In a robot's elbow a 3 mm pitch belt, 6 mm wide, runs over two pulleys that both have a flange on the rear side only, so it can still walk off to the front. A guard is needed on the front end of the larger pulley. That pulley is aluminium, 29.8 mm across the teeth, with tooth gaps 1.25 deep and a 20 mm bore. The belt's back stands 1.2 mm above the teeth. Pulley and guard are pushed together over a 20 mm shaft whose 3 mm key stands 1.2 mm proud. The side force is small, and 150 are made a year.

A flange turned in one with the pulley would close the end from which its teeth are milled, so the front flange is a separate disc, bonded on afterwards.

It is 33.8 mm across, 2 mm above the teeth all round, which covers the belt's 1.2 mm back with 0.8 to spare. The side force is small, so 1 mm sheet is enough, and the disc adds little to the pulley's length.

The hole is 20.4 mm, with a notch 3.4 wide that reaches 11.5 mm from the axis. Both clear shaft and key by 0.2 to 0.3 mm, so the pulley's own bore does the centring. From the hole out to the tooth gaps there is a ring 3.4 mm wide for the adhesive.

Aluminium 5052 matches the pulley, so the bond sees no difference in expansion. Laser cutting gives the whole shape in one step.

CAD program (build123d, mm):

```python
"""Belt flange. The front flange of the J4 pulley, bonded on once the belt hangs on it."""

import math
from typing import NamedTuple
from build123d import *

KEY_SINK = 0.6


class Pulley(NamedTuple):
    """Keyed HTD pulley. From z = 0: its hub, then flange and teeth if the hub holds a set screw over the key; else teeth and flange, and an end screw clamps it."""
    pitch: int
    teeth: int
    bore: float
    hub_d: float
    hub: float
    face: float
    key: float
    screw: tuple = ()
    washer: str = "End washer"

    @property
    def clamp_hub(self):
        return bool(self.screw)

    @property
    def pitch_d(self):
        return self.pitch * self.teeth / math.pi

    @property
    def d(self):
        return round(self.pitch_d - 2 * HTD[self.pitch]["cord"], 2)

    @property
    def rim(self):
        return HTD[self.pitch]["rim"]

    @property
    def length(self):
        return self.hub + self.face + self.rim

    @property
    def middle(self):
        return self.hub + self.face / 2 + self.rim * self.clamp_hub

    @property
    def key_top(self):
        return self.bore / 2 + (1 - KEY_SINK) * self.key


HTD = {3: dict(cord=0.38, tooth=1.75, root=1.05, deep=1.25, flank=8, tip=0.25, rim=1, back=1.2), 5: dict(cord=0.57, tooth=3, root=1.6, deep=2.2, flank=6, tip=0.5, rim=1.5, back=1.7)}
J4_PULLEY = Pulley(3, 32, 20, 30, 6, 7.5, 3, (3, 4))


def polygon(points, plane=Plane.XY, radius=0):
    with BuildSketch(plane) as sketch:
        area = sum(a[0] * b[1] - b[0] * a[1] for a, b in zip(points, points[1:] + points[:1]))
        Polygon(*(points if area > 0 else points[::-1]), align=None)
        if radius:
            fillet(sketch.vertices(), radius)
    return sketch.sketch


def box(x0, x1, y0, y1, plane=Plane.XY, radius=0):
    return polygon([(x0, y0), (x1, y0), (x1, y1), (x0, y1)], plane, radius)


BELT_FLANGE = 1

p = J4_PULLEY
with BuildPart() as part:
    with BuildSketch():
        Circle(p.d / 2 + p.rim + 1)
        Circle(p.bore / 2 + 0.2, mode=Mode.SUBTRACT)
        add(box(0, p.key_top + 0.3, -p.key / 2 - 0.2, p.key / 2 + 0.2), mode=Mode.SUBTRACT)
    extrude(amount=BELT_FLANGE)

result = part.part
```
